Each pole of a 4.76 kV switch is worked by a rod between an earthed shaft arm and the live blades.

- The pin centres are 471.6 mm apart.
- At the earthed end, a 9.8 mm pin passes through two arms with 20 mm between them.
- At the live end, the rod turns on a 15 mm brass spacer between two copper blades. The blades are 9.53 mm apart and 38.1 mm wide, and swing 49°.
- On its way the rod passes an earthed steel sheet, 212 mm behind the live pin of the shut switch, through a slot 44 mm wide and 136 mm high. There it moves 84 mm up and down.
- If one pole sticks shut, the hand (135 N m) and the spring (48 N m) both push on its rod, at 42.7 mm from the shaft's axis: 183 / 0.0427 = 4.3 kN.
- Moisture can condense on it, and arcs burn nearby.
- The yearly quantity is 900.

This rod is both a strut and an insulator. Glass-polyester laminate GPO-3 does both, and it resists tracking and flame. I rout the rod from 19.05 mm sheet, which needs no mould for 900 a year.

Buckling sets the section. For 32 x 19.05 mm over 471.6 mm, with E = 10 GPa, π²EI/L² gives 8.2 kN. Over the 58 mm of the thinned end, I is only 1,335 mm⁴ against 18,435 mm⁴. For such a stepped strut with pinned ends, tan(58a)/a + tan(413.6b)/b = 0, where a and b are √(P/EI) of the thin and the thick length, gives P = 6.4 kN. That is 1.5 times the 4.3 kN of a stuck pole, but it leaves out play and crookedness, so this is to be tested.

The thickness fills the 20 mm between the arms with about 0.5 mm on each side. It would not enter the blades, so from 58 mm before the front pin the rod is thinned to a 7.94 mm tongue, with 0.8 mm on each side. The step has 2.3 mm radii, because a sharp corner would start a crack there.

The front hole is 15.25 mm and turns on the spacer. The pressure there is 4,300 / (15 x 7.94) = 36 MPa. The rear hole is 10.1 mm.

CAD program (FreeCAD, mm):

```python
"""Pushrod. Its front end is thinned to a tongue that lies between the blades."""

from math import atan2, cos, degrees, hypot, radians, sin

import FreeCAD as App
import Part
from FreeCAD import Vector

SHEET = 3.04
PLATE = 4.76
LINK = 7.94
INCH = 25.4
CLEVIS_PIN = 10
SEAM_Y = 914
SHIM_T = 4
MID_FACE = SEAM_Y - SHIM_T / 2 - SHEET - SHIM_T
RAIL_Y = MID_FACE - PLATE
FRAME_DEEP = 144
PUSHROD_W, PUSHROD_T, PUSHROD_TONGUE = 32, 0.75 * INCH, 58
FRAME_Y = RAIL_Y + FRAME_DEEP
HINGE_Z = 1450
POST_H = 152
POLE_Y = FRAME_Y + POST_H
PIVOT = 60
PUSH_AT = 125
SPACER_D = 15
ROOT_R = 2.3
SHAFT_BACK = 64
SHAFT_UP = 60
SHAFT_AT = (FRAME_Y - SHAFT_BACK, HINGE_Z + SHAFT_UP)
ARM_L = 196
ARM_ANGLE = 172


def polar(r, angle):
    return r * cos(radians(angle)), r * sin(radians(angle))


def reach(a, b):
    """Length and angle of the line from a to b."""
    return hypot(b[0] - a[0], b[1] - a[1]), degrees(atan2(b[1] - a[1], b[0] - a[0]))


def shifted(points, by):
    return [(u + by[0], v + by[1]) for u, v in points]


[ARM_PIN] = shifted([polar(ARM_L, ARM_ANGLE)], SHAFT_AT)
BLADE_PIN = (POLE_Y + PIVOT, HINGE_Z + PUSH_AT)
PUSHROD_L, PUSHROD_ANGLE = reach(ARM_PIN, BLADE_PIN)


def oblong(x0, x1, z0, z1, r, depth=20):
    box = Part.makeBox(x1 - x0, 2 * depth, z1 - z0, Vector(x0, -depth, z0))
    return box.makeFillet(r, [e for e in box.Edges if e.BoundBox.YLength > depth])


def link(a, b, width, thick):
    """A bar with round ends about the points a and b."""
    a = Vector(a[0], a[1], -thick / 2)
    b = Vector(b[0], b[1], -thick / 2)
    along = (b - a).normalize() * (width / 2)
    side = Vector(-along.y, along.x, 0)
    outline = [
        Part.LineSegment(a - side, b - side),
        Part.Arc(b - side, b + along, b + side),
        Part.LineSegment(b + side, a + side),
        Part.Arc(a + side, a - along, a - side),
    ]
    face = Part.Face(Part.Wire([curve.toShape() for curve in outline]))
    return face.extrude(Vector(0, 0, thick))


def hole(d, point, depth=20):
    return Part.makeCylinder(d / 2, 2 * depth, Vector(point[0], point[1], -depth))


ends = ((0, 0), (PUSHROD_L, 0))
part = link(*ends, PUSHROD_W, PUSHROD_T)
for low, high in ((-PUSHROD_T, -LINK / 2), (LINK / 2, PUSHROD_T)):
    part = part.cut(oblong(PUSHROD_L - PUSHROD_TONGUE, PUSHROD_L + PUSHROD_W, low, high, ROOT_R))
part = part.cut(hole(CLEVIS_PIN + 0.1, ends[0]))
part = part.cut(hole(SPACER_D + 0.25, ends[1]))

result = part
Part.show(result)
```
